A small servo, 45.2 × 24.7 mm in plan, needs its lower closure, 3,000 a year; x runs rearward from the output axis and z up from the floor, the case starts at x -10.1, and the piece above meets this one at z 13 with a lip that reaches down to z 10. Four M1.6 screws come from above at (-7.1, ±9.3) and (32.8, ±9.9), with tips at z 10.7 and 12, through holes that are open to Ø3.2 up to z 15.2. Below, brackets take M2 screws at (8.3, ±10.25) and (32.8, ±10.25) on a face at z 1.9 and react 3.43 N·m, a Ø6-bored disc idles on the output axis under an M3 screw and needs a radius of 11.4 clear, two sockets of 4.9 × 9.9 at (14, ±5.05), under a board at z 9 with screw heads down to z 7.7, need access, and a Ø17 motor at x 25.4, stepped down to Ø15 below z 4.8, ends at z 3.3, its tags at z 1.8.

The bracket's torque and the threads call for metal, and 3,000 a year doesn't repay a casting tool, so I mill it from 6061 and anodise it. Walls are 1 mm, and the corners stay full where the screws go.

The screw tips reach only 2.3 and 1.0 mm below the seam. I therefore raise the threads in Ø3 spigots to z 15, which gives 4.3 and 3.0 mm of engagement.

The motor's tags hang lower than the mounting face. A pad of 13.5 × 18.4 mm reaches down to z 0 and holds a pocket with its floor at z 1, so the tags clear the metal by 0.8 mm. The idler boss is Ø5.96 for a running fit, and a rib behind it gives its M3 thread depth. One window of 5.6 × 21.4 mm serves both sockets. The straight walls have a bevelled lead-in for the lip.

The part in CadQuery (millimetres):

```python
"""Bottom cover."""

import math
import cadquery as cq

FRONT_X, REAR_X, WIDTH = -10.1, 35.1, 24.7
CORNER_CUT, CORNER_R = 2.7, 2
LOWER_DECK_Z, LOWER_FACE_Z, LOWER_SEAM_Z = 1.9, 3.4, 13
DECK_X, HORN_ROOM_R = 5.6, 11.4  # the deck stands back from the idler disc
DECK_CORNER_R = 1
NOTCH_WIDTH, NOTCH_HEIGHT = 2, 3
NOTCH_LENGTH = 4.5
EDGE = 0.25  # edge break
LEAD = 0.3  # lead-in of the spigots, and of the walls for the lip
IDLER_D, IDLER_PLAY = 6, 0.04  # boss for the idler disc
IDLER_COLLAR_D, IDLER_COLLAR_Z = 8, 3
FOOT_X, FOOT_WIDTH, FOOT_R = (17.5, 31), 18.4, 1  # pad under the motor
WINDOW_LENGTH, WINDOW_WIDTH, WINDOW_R = 5.6, 21.4, 1  # for the bus plugs
EAR_GAP = 13  # between the ears of the lower deck


class Thread:
    def __init__(self, d, pitch, depth, drilled):
        self.d = d
        self.pitch = pitch
        self.depth = depth
        self.drilled = drilled

    @property
    def core(self):
        return round(self.d - self.pitch, 2)


MOUNT_Y = 10.25
MOUNT_FRONT_X = 8.3
LOWER_MOUNT_X = 32.8
MOUNT_THREAD = Thread(2, 0.4, 3.5, 4.3)  # for screws that enter 2.9 at most
MOUNT_MOUTH_D = 2.3
IDLER_THREAD = Thread(3, 0.5, 5.3, 6)  # for an M3 x 5 screw and washer that retain the idler disc
SCREW_D = 1.6
SCREW_PITCH = 0.35
FRONT_SCREW, REAR_SCREW = (-7.1, 9.3), (32.8, 9.9)
SPIGOT_D = 3
SPIGOT_Z = 15
CASE_THREAD = Thread(SCREW_D, SCREW_PITCH, 6, 6.8)  # the front screws enter 4.3, the rear ones 3
WALL, ROOM_R = 1, 3.5
ROOM_FRONT_CUT, ROOM_REAR_CUT = 6.5, 5.6  # corners that are left for the screws
LIP = 0.8
POCKET_R = 1.7
POST_D, RIB_WIDTH, RIB_Z = 3.8, 5.4, 7.1
FRONT_FLOOR_Z, REAR_FLOOR_Z, SUMP_Z = 4.4, 2.9, 1  # bottom cover
SOCKET_X = 14


def both_sides(*points):
    return [(x, side * y) for x, y in points for side in (1, -1)]


CASE_SCREWS = both_sides(FRONT_SCREW, REAR_SCREW)
LOWER_MOUNTS = both_sides((MOUNT_FRONT_X, MOUNT_Y), (LOWER_MOUNT_X, MOUNT_Y))


def mirrored(*points):
    """The closed outline that is symmetric about x, from the corners of its +y half, front to rear."""
    corners = [(x, -y) for x, y in points] + list(reversed(points))
    return corners + corners[:1]


def case_outline():
    side = WIDTH / 2
    corners = mirrored((FRONT_X, side - CORNER_CUT), (FRONT_X + CORNER_CUT, side), (REAR_X, side))
    return cq.Sketch().polygon(corners).vertices().fillet(CORNER_R).reset()


def room_outline():
    """The eight-sided room inside the walls; the lips and the board follow it."""
    front, rear, side = FRONT_X + WALL, REAR_X - WALL, WIDTH / 2 - WALL
    corners = mirrored(
        (front, side - ROOM_FRONT_CUT),
        (front + ROOM_FRONT_CUT, side),
        (rear - ROOM_REAR_CUT, side),
        (rear, side - ROOM_REAR_CUT),
    )
    return cq.Sketch().polygon(corners).vertices().fillet(ROOM_R).reset()


def band(span, width, radius):
    """A rounded rectangle on the centre line, between two values of x."""
    return (
        cq.Sketch()
        .push([(sum(span) / 2, 0)])
        .rect(span[1] - span[0], width)
        .reset()
        .vertices()
        .fillet(radius)
        .reset()
    )


def pocket(field):
    """A field with the round corners that an end mill leaves."""
    wire = field.faces().val().outerWire()
    return cq.Sketch().face(wire.offset2D(-POCKET_R)[0].offset2D(POCKET_R)[0])


def basin_outline():
    """Room under the board, round the mounting posts and the rib that holds the notch and the idler's thread."""
    return pocket(
        room_outline()
        .push(both_sides((MOUNT_FRONT_X, MOUNT_Y + POST_D / 2)))
        .slot(POST_D, POST_D, 90, mode="s")
        .reset()
        .push([(FRONT_X / 2, 0)])
        .slot(-FRONT_X, RIB_WIDTH, mode="s")
        .reset()
    )


def straight_walls(inset):
    """The four straight stretches of the room's wall, clear of its corners."""
    wire = room_outline().faces().val().outerWire().offset2D(-inset)[0]
    return cq.Workplane(obj=wire).edges("|X or |Y").vals()


def motor_bay_outline():
    front = SOCKET_X + WINDOW_LENGTH / 2 + LIP
    return pocket(
        room_outline()
        .push([((FRONT_X + front) / 2, 0)])
        .rect(front - FRONT_X, WIDTH, mode="s")
        .reset()
    )


def sump_outline():
    """Room in the foot pad for the motor's tags."""
    return band((FOOT_X[0] + WALL, FOOT_X[1] - WALL), FOOT_WIDTH - 2 * WALL, POCKET_R)


def window_outline():
    return band((SOCKET_X - WINDOW_LENGTH / 2, SOCKET_X + WINDOW_LENGTH / 2), WINDOW_WIDTH, WINDOW_R)


def lower_deck_outline():
    return (
        cq.Sketch()
        .push([((DECK_X + REAR_X) / 2, 0)])
        .rect(REAR_X - DECK_X, WIDTH)
        .reset()
        .vertices("<X")
        .fillet(DECK_CORNER_R)
        .reset()
        .vertices(">X")
        .fillet(CORNER_R)
        .reset()
        .circle(HORN_ROOM_R, mode="s")
        .reset()
        .push([((DECK_X + SOCKET_X) / 2, 0)])
        .rect(SOCKET_X - DECK_X, EAR_GAP, mode="s")
        .reset()
    )


def slab(outline, bottom, top):
    """An outline extruded between two heights."""
    return cq.Workplane("XY", origin=(0, 0, bottom)).placeSketch(outline).extrude(top - bottom)


def tapped(thread):
    """A blind tapped hole from z = 0 downward, with the drill's point."""
    core_r = thread.core / 2
    return (
        cq.Workplane("XZ")
        .polyline([
            (0, 0),
            (thread.d / 2, 0),
            (thread.d / 2, -thread.depth),
            (core_r, -thread.depth),
            (core_r, -thread.drilled),
            (0, -thread.drilled - core_r * math.tan(math.radians(20))),
        ])
        .close()
        .revolve(360, (0, 0), (0, 1))
    )


def countersink(mouth_d):
    """The 90 degree lead-in of a hole, from z = 0 downward."""
    return (
        cq.Workplane("XZ")
        .polyline([(0, 0), (mouth_d / 2, 0), (0, -mouth_d / 2)])
        .close()
        .revolve(360, (0, 0), (0, 1))
    )


def upside_down(tool):
    return tool.rotate((0, 0, 0), (1, 0, 0), 180)


cover = (
    slab(case_outline(), LOWER_FACE_Z, LOWER_SEAM_Z)
    .union(slab(lower_deck_outline(), LOWER_DECK_Z, LOWER_FACE_Z))
    .union(slab(band(FOOT_X, FOOT_WIDTH, FOOT_R), 0, LOWER_DECK_Z))
)

# idler boss
boss = cq.Workplane("XY").circle((IDLER_D - IDLER_PLAY) / 2).extrude(LOWER_FACE_Z)
collar = (
    cq.Workplane("XY", origin=(0, 0, IDLER_COLLAR_Z))
    .circle(IDLER_COLLAR_D / 2)
    .extrude(LOWER_FACE_Z - IDLER_COLLAR_Z)
)
cover = cover.union(boss).union(collar).faces("<Z").edges().chamfer(EDGE)

# spigots for the case screws
spigots = (
    cq.Workplane("XY", origin=(0, 0, LOWER_SEAM_Z))
    .pushPoints(CASE_SCREWS)
    .circle(SPIGOT_D / 2)
    .extrude(SPIGOT_Z - LOWER_SEAM_Z)
    .faces(">Z")
    .edges()
    .chamfer(LEAD)
)
cover = cover.union(spigots)

# room for the board and the motor
for outline, floor_z in (
    (room_outline(), RIB_Z),
    (basin_outline(), FRONT_FLOOR_Z),
    (motor_bay_outline(), REAR_FLOOR_Z),
    (sump_outline(), SUMP_Z),
):
    cover = cover.cut(slab(outline, floor_z, LOWER_SEAM_Z))
for wall in straight_walls(LEAD):  # lead-in for the lip
    middle = wall.Center()
    plane = cq.Plane(
        origin=(middle.x, middle.y, LOWER_SEAM_Z),
        xDir=wall.endPoint() - wall.startPoint(),
        normal=(0, 0, 1),
    )
    cover = cover.cut(
        cq.Workplane(plane)
        .slot2D(wall.Length() + 4 * LEAD, 4 * LEAD)
        .extrude(-1.5 * LEAD, taper=45)
    )
cover = cover.cut(slab(window_outline(), 0, FRONT_FLOOR_Z))
notch = (
    cq.Workplane("XY", origin=(FRONT_X, 0, LOWER_FACE_Z))
    .slot2D(2 * NOTCH_LENGTH, NOTCH_WIDTH)
    .extrude(NOTCH_HEIGHT)
)
cover = cover.cut(notch)

# threads
for x, y in CASE_SCREWS:
    cover = cover.cut(tapped(CASE_THREAD).translate((x, y, SPIGOT_Z)))
mount_hole = upside_down(tapped(MOUNT_THREAD).union(countersink(MOUNT_MOUTH_D)))
for x, y in LOWER_MOUNTS:
    cover = cover.cut(mount_hole.translate((x, y, LOWER_DECK_Z)))
cover = cover.cut(upside_down(tapped(IDLER_THREAD)))

result = cover
```
